Two extension springs lift a press head by pulling on this pin, which stands out from one side of a 10 mm steel plate on the head's arm. Measured from the plate's inner face, the springs' axes lie at 35 and 101 mm. Each has a hook of 6 mm wire, 38 mm across inside, and pulls square to the pin with 570 N when the head is open and 800 N when it is shut. The plate swings 22° at every cycle, and the hooks must neither wander nor slip off. A fixed beam passes 130 mm from the plate's inner face, and a fixed side plate 2.25 mm from its outer face. Each press has two, so 600 are made a year.

The beam in the middle rules out a bar supported at both ends, so this pin is a cantilever and its root decides the diameter. The moment there is 800 N × (35 + 101) mm = 109 Nm. On a 25 mm bar, with 1534 mm³, that is 71 MPa, which mild steel bears easily under a load that changes at every cycle.

The bar is 124 mm long. Ten of that pass through the plate and end flush with its far side, where the fixed side plate leaves no room for a fillet. A weld in the 1 mm chamfer there would see about 220 MPa, so the bar is welded all round its root on the inner face: a 5 mm fillet, with a throat of 3.5 mm, sees 63 MPa. The free end then stands 114 mm proud, 16 mm short of the beam.

Two turned grooves, 7 mm wide and 2 mm deep, hold the 6 mm hooks at their places while the arm swings. Their 21 mm cores lie away from the root, where the moment is lower; the inner one sees 64 MPa. Beyond the outer groove, 9 mm of bar remains as a collar. Both ends are chamfered 1 mm.

CAD program (CadQuery, mm):

```python
"""Tail pin. z = 0 is the far face of the plate that it is welded into; the plate's inner face is at z = 10."""

import cadquery as cq

FRAME_W = 405
PLATE = 10  # all steel plate
BEAM = 50
INSIDE = FRAME_W - BEAM
BUSH_T = 1.5
END_PLAY = 1.5
OUTER_Y = INSIDE / 2 - PLATE / 2  # from the press's middle to the middle of the fixed side plate
INNER_Y = OUTER_Y - PLATE - BUSH_T - END_PLAY / 2  # from the press's middle to the middle of the plate that carries the pin
INNER_GAP = 2 * INNER_Y - PLATE
SPRING_Y = (54, 120)
TAIL_PIN_D, TAIL_PIN_L, HOOK_GROOVE = 25, 124, (7, 2)


def ring(bore, outside, height, z=0):
    return cq.Workplane("XY", origin=(0, 0, z)).circle(outside / 2).circle(bore / 2).extrude(height)


TAIL_GROOVES = sorted(INNER_GAP / 2 + PLATE - y for y in SPRING_Y)
length = TAIL_PIN_L
grooves = TAIL_GROOVES

pin = cq.Workplane("XY").circle(TAIL_PIN_D / 2).extrude(length).faces("<Z or >Z").edges().chamfer(1)
for z in grooves:
    pin = pin.cut(ring(TAIL_PIN_D - 2 * HOOK_GROOVE[1], 2 * TAIL_PIN_D, HOOK_GROOVE[0], z - HOOK_GROOVE[0] / 2))

result = pin
```
